The guard of a floor-standing assembly machine has an opening at the top of its rear wall, framed by aluminium profile. It needs a pane that keeps hands and dust out and lets daylight in.

- Opening: 820 mm wide, 205 mm high.
- Six holders with M5 nuts stand in the opening. From its centre they lie at x = -397, 0 and +397 mm, y = ±91.5 mm.
- The holders' seating face lies 6 mm inside the frame's outer face. Nothing, screw heads included, may stand out beyond the frame.
- Indoors, with oil mist; temperature swings of about 20 K.
- No load but an occasional knock.
- Two a year.

Only daylight has to pass, not a clear view, so opal acrylic will do. A flat pane cut by laser needs no tool and leaves clean edges.

The depth settles the thickness. With 6 mm from seat to frame face, a 3 mm sheet leaves 3 mm, and an M5 button head is 2.75 mm high.

I make the pane 818 x 203 mm, 1 mm clear of the frame all round. Acrylic grows about 47 millionths per kelvin more than aluminium. Over the 794 mm between the outer holes and 20 K that is 0.75 mm. The six holes are therefore 6.6 mm for M5 screws, which leaves 0.8 mm on every side. The hole centres sit at least 10 mm from the edge, so 6.7 mm of sheet remains outside each. The corners are rounded to 2 mm.

The model, in FreeCAD:

```python
"""Rear panel."""

import FreeCAD as App
import Part
from FreeCAD import Vector

UP = Vector(0, 0, 1)
BOTH = (-1, 1)
CLEAR = {4: 4.5, 5: 5.5, 6: 6.6, 8: 9, 10: 11, 16: 17}
TUBE = 50
TOP_Z = 685
STAND_TOP = TOP_Z + TUBE / 2
PAD_T = 25
TABLE_W = 900
TABLE_T = 25
TABLE_Z = STAND_TOP + PAD_T + TABLE_T
PROFILE = 40
GUARD_H = 900
GUARD_TOP = TABLE_Z + GUARD_H
HEADER_Z = 1395
EAVE_Z = GUARD_TOP - PROFILE / 2
SPAN_X = TABLE_W - 2 * PROFILE
PANEL_T = 3
PANEL_GAP = 1
HOLDER_END = 13
HOLDER_EYE = 11


def block(x0, x1, y0, y1, z0, z1, r=0):
    """A block between limits; r rounds its upright edges."""
    box = Part.makeBox(x1 - x0, y1 - y0, z1 - z0, Vector(x0, y0, z0))
    if not r:
        return box
    upright = [e for e in box.Edges if e.BoundBox.XLength < 0.01 and e.BoundBox.YLength < 0.01]
    return box.makeFillet(r, upright)


def slab(w, d, z0, z1, r=0):
    return block(-w / 2, w / 2, -d / 2, d / 2, z0, z1, r)


def drill(shape, points, out, d, depth):
    """Holes into the face that looks along out."""
    return shape.cut([Part.makeCylinder(d / 2, depth, p, -out) for p in points])


def at_z(points, z):
    return [Vector(x, y, z) for x, y in points]


def panel_eyes(width, height):
    return [(k * (width / 2 - HOLDER_END), s * (height / 2 - HOLDER_EYE)) for s in BOTH for k in (-1, 0, 1)]


width = SPAN_X
rail_z = HEADER_Z

height = EAVE_Z - rail_z - PROFILE
part = slab(width - 2 * PANEL_GAP, height - 2 * PANEL_GAP, -PANEL_T, 0, 2)
part = drill(part, at_z(panel_eyes(width, height), 0), UP, CLEAR[6], PANEL_T)

result = part
Part.show(result)
```
